On a robot's base a swinging stop lever must return to its middle position after it has been pushed up to 45° to either side, so that it is always met on its flank. One spring does this both ways.

Datum: the lever's vertical pivot, at the face of the boss under it.

- A bush of 38 diameter stands round the pivot.
- Free height between boss and lever: 16 mm.
- A fixed peg of 6 rises from the base, 43 from the pivot. A second of 6 hangs from the lever, 36 from the pivot, in line with the first when the lever is in the middle.
- The lever's head hangs down from 54 outward.
- At least 0.5 N m in the middle position.
- Open to dust; 300 a year.

A torsion spring whose two legs straddle both pegs needs no second spring. Whichever way the lever turns, its peg takes one leg along while the fixed peg holds the other, and the coil winds tighter.

- Spring wire of 3, three coils of 45 mean diameter: 206,000 × 3⁴ / (64 × 45 × 3) = 1,930 N mm per radian.
- Fitted with 20° of wind it gives 0.67 N m in the middle. At 65° in all it gives 2.2 N m, which is about 830 MPa in the wire.
- Winding shrinks the coil. Its inside goes from 42 to about 40, still clear of the 38 bush.
- At a pitch of 3.2 the spring is 12.6 high, within the 16.
- The legs lie 4.5 to each side of the pegs' line, so they touch both pegs. They reach 47, just past the outer peg and short of the lever's head.

The model, in build123d:

```python
"""Pawl spring. Its legs cross and press on both pegs, so that the pawl winds it tighter either way, and comes back to the middle.
Drawn as fitted, with its 20 degrees of wind; it is made with its legs turned toward each other by that much.
z = 0 is the middle of the lower leg's wire, 1.6 above the face of the boss."""

from math import asin, cos, degrees, radians, sin
from build123d import *

def polar(r, angle, centre=(0, 0)):
    return (centre[0] + r * cos(radians(angle)), centre[1] + r * sin(radians(angle)))


SMALL_DOWEL = 6
PEG = SMALL_DOWEL
SPRING_WIRE = 3
SPRING_D = 45
SPRING_COILS = 3
SPRING_PITCH = 3.2
SPRING_BEND = 6
SPRING_REACH = 47
SPRING_SIDE = (PEG + SPRING_WIRE) / 2  # of each leg, from the pegs' line
SPRING_SHORT = degrees(asin((SPRING_BEND - SPRING_SIDE) / (SPRING_D / 2 + SPRING_BEND)))  # each end of the coil, of whole turns
SPRING_KNEE, SPRING_SWEEP = (SPRING_D / 2 + SPRING_BEND) * cos(radians(SPRING_SHORT)), 360 * SPRING_COILS - 2 * SPRING_SHORT
SPRING_HEIGHT = SPRING_PITCH * SPRING_SWEEP / 360
SPRING_TIPS = [(-SPRING_REACH, SPRING_SIDE, 0), (-SPRING_REACH, -SPRING_SIDE, SPRING_HEIGHT)]

with BuildPart() as spring:
    with BuildLine() as wire:
        with Locations(Rot(0, 0, 180 + SPRING_SHORT)):
            add(Edge.make_helix(SPRING_PITCH, SPRING_HEIGHT, SPRING_D / 2))
        for (x, y, z), end in zip(SPRING_TIPS, (180 + SPRING_SHORT, 180 - SPRING_SHORT)):
            Line((x, y, z), (-SPRING_KNEE, y, z))
            TangentArc((-SPRING_KNEE, y, z), (*polar(SPRING_D / 2, end), z), tangent=(1, 0, 0))
    with BuildSketch(Plane(SPRING_TIPS[0], z_dir=(1, 0, 0))):
        Circle(SPRING_WIRE / 2)
    sweep(path=wire.wire())

result = spring.part
```
